The last link of a robot arm joins the seventh joint to the tool flange and houses a 72 mm circuit board on three M3 posts (62 mm circle; 30°, 150°, 270°). Measured from the joint's moving seam, the output face is at 78 mm, on top of a 0.2 mm diamond-coated friction shim (friction 0.5), with a 38 mm pilot, six M5 × 12 screws on 52 mm and a 4 mm dowel on that circle at 210°; an O-ring of 2 mm cord in a 77 mm groove on the joint's 80 mm barrel, 5 to 7.5 mm up, needs a surface to seal on; and the 96 mm flange sits at 102 mm with a 76 mm spigot, twelve M4 on 86 mm starting at 15°, and a 4 mm dowel at 0°. Three M8 × 1 sockets at 60°, 90° and 120° and a button at 270° sit at 95 mm; 40 kg hangs up to 135 mm beyond the output face, peak torque is 217 N m, sealing is IP54, and 300 are made yearly.

Two round rooms back to back, with a floor between them, make a turned piece; 6061 bar is strong enough. Each M5 sees 217 / (6 × 0.026) = 1.4 kN of shear at peak. The hanging load's 40 × 9.81 × 0.135 = 53 N m adds 4 × 53 / (6 × 0.052) = 0.7 kN of pull on the worst one. Friction carries the shear: with the shim that takes 1.4 / 0.5 + 0.7 = 3.5 kN of clamping a screw, and an M5 of class 8.8 gives about 7 kN. Without the shim, at a friction of 0.15, it would take 10 kN and the joint would slip.

The floor is 6 mm thick, which leaves the M5 × 12 about as much thread in the joint. Below it a long skirt with an 80.3 mm bore reaches back over the joint to the O-ring, so the joint needs no cover of its own. The skirt stops 1.5 mm from the seam. The O-ring stands out to 77 + 2 × 2 = 81 mm, so with the skirt 0.17 mm off centre the mouth must open to more than 81 + 2 × 0.17 = 81.34 mm. A 0.5 mm chamfer at 45° would open to only 81.3 mm, and its edge could nick the ring. The mouth therefore has a lead-in 2 mm long at 20° to the axis, with its inner edge rounded. It opens to 80.3 + 2 × 2 × tan 20° = 81.8 mm and runs out less than 4 mm from the seam, before the groove at 5 mm.

Outside, the skirt is 88 mm across and swells to 96 mm round the joint's output face. The upper wall becomes 10 mm thick, with the M4 threads in its middle. The sockets and the button lie half way between those screws, on 12 mm flats 1 mm deep, with 9 mm of thread.

The part in OpenSCAD (millimetres):

```openscad
// Tool head.

$fn = 96;

DOWEL_PRESS = 0.02;  // off the holes that hold a dowel
DOWEL_PLAY = 0.2;    // on the holes that go over one
SEAL_PLAY = 0.3;     // on a bore that an O-ring closes
LEAD = 0.5;          // lead-in chamfer

// leads the joint's O-ring into the skirt, to ISO 3601-2
ring_lead_length = 2;
ring_lead_angle = 20;
ring_lead_blend = 1;

SEAM = 1;  // running gap between two links

// Joint
barrel = 80;
face = 78;
pilot = 38;
dowel = 4;
out_screws_count = 6;
out_screws_circle = 52;
out_screws_clear = 5.5;

// Head
od = 96;
skirt_od = 88;
skirt = barrel + SEAL_PLAY;
swell = [75, 82];
floor_thickness = 6;
chamber = 76;
top = 102;
port_row = 95;
port_face = 47;
port_angles = [60, 90, 120];
button_angle = 270;
port_thread = 8;
pad = 12;
screws_m = 4;
screws_pitch = 0.7;
screws_depth = 10;
screws_count = 12;
screws_circle = 86;
dowel_angle = 0;
dowel_depth = 7;

// Tool board
board_circle = 62;
board_angles = [30, 150, 270];
board_thread = 3;

HEAD_FLOOR = face + floor_thickness;
low = SEAM + SEAM / 2;
eps = 1;


// Evenly spaced places, from an angle on.
function angles(count, first = 0) = [for (i = [0 : count - 1]) first + i * 360 / count];

module axial(circle, at, z) {
    for (a = at)
        rotate([0, 0, a]) translate([circle / 2, 0, z]) children();
}

// A hole down from z = 0 that goes through.
module through_hole(d, depth) {
    translate([0, 0, -depth - eps]) cylinder(d = d, h = depth + 2 * eps);
}

// A hole down from z = 0 with the drill's point at its end.
module blind_hole(d, depth, point = 140) {
    rotate_extrude()
        polygon([
            [0, eps], [0, -depth - d / 2 / tan(point / 2)],
            [d / 2, -depth], [d / 2, eps]
        ]);
}

// A thread is drawn at its major diameter.
module tapped_hole(m, pitch, depth) {
    translate([0, 0, -depth]) cylinder(d = m, h = depth + eps);
    blind_hole(m - pitch, depth + 3 * pitch);
}

// A hole from the outside towards the axis, between two radii.
module radial_hole(d, inner, outer, angle, z) {
    rotate([0, 0, angle]) translate([inner, 0, z]) rotate([0, 90, 0])
        cylinder(d = d, h = outer - inner);
}

module tool_head_section() {
    mouth = skirt + 2 * ring_lead_length * tan(ring_lead_angle);
    blend_x = skirt / 2 + ring_lead_blend;
    blend_z = low + ring_lead_length + ring_lead_blend * tan(ring_lead_angle / 2);
    polygon([
        [mouth / 2, low],
        [skirt_od / 2 - LEAD, low], [skirt_od / 2, low + LEAD],
        [skirt_od / 2, swell[0]], [od / 2, swell[1]],
        [od / 2, top - LEAD], [od / 2 - LEAD, top],
        [chamber / 2 + LEAD, top], [chamber / 2, top - LEAD],
        [chamber / 2, HEAD_FLOOR], [pilot / 2, HEAD_FLOOR],
        [pilot / 2, face + LEAD], [pilot / 2 + LEAD, face],
        [skirt / 2, face],
        for (i = [0 : 4])
            let (a = 180 + i * ring_lead_angle / 4)
            [blend_x + ring_lead_blend * cos(a), blend_z + ring_lead_blend * sin(a)]
    ]);
}

module tool_head_holes() {
    // joint screws
    axial(out_screws_circle, angles(out_screws_count), HEAD_FLOOR)
        through_hole(out_screws_clear, floor_thickness);

    // dowel
    axial(out_screws_circle, [180 + 180 / out_screws_count], HEAD_FLOOR)
        through_hole(dowel + DOWEL_PLAY, floor_thickness);

    // standoffs
    axial(board_circle, board_angles, HEAD_FLOOR)
        through_hole(board_thread, floor_thickness);

    // flange screws
    axial(screws_circle, angles(screws_count, 180 / screws_count), top)
        tapped_hole(screws_m, screws_pitch, screws_depth);

    // flange dowel
    axial(screws_circle, [dowel_angle], top)
        blind_hole(dowel - DOWEL_PRESS, dowel_depth);

    for (a = concat(port_angles, [button_angle])) {
        // pads
        radial_hole(pad, port_face, od / 2 + eps, a, port_row);
        // sockets and button
        radial_hole(port_thread, chamber / 2 - eps, port_face + eps, a, port_row);
    }
}

difference() {
    rotate_extrude($fn = 192) tool_head_section();
    tool_head_holes();
}
```
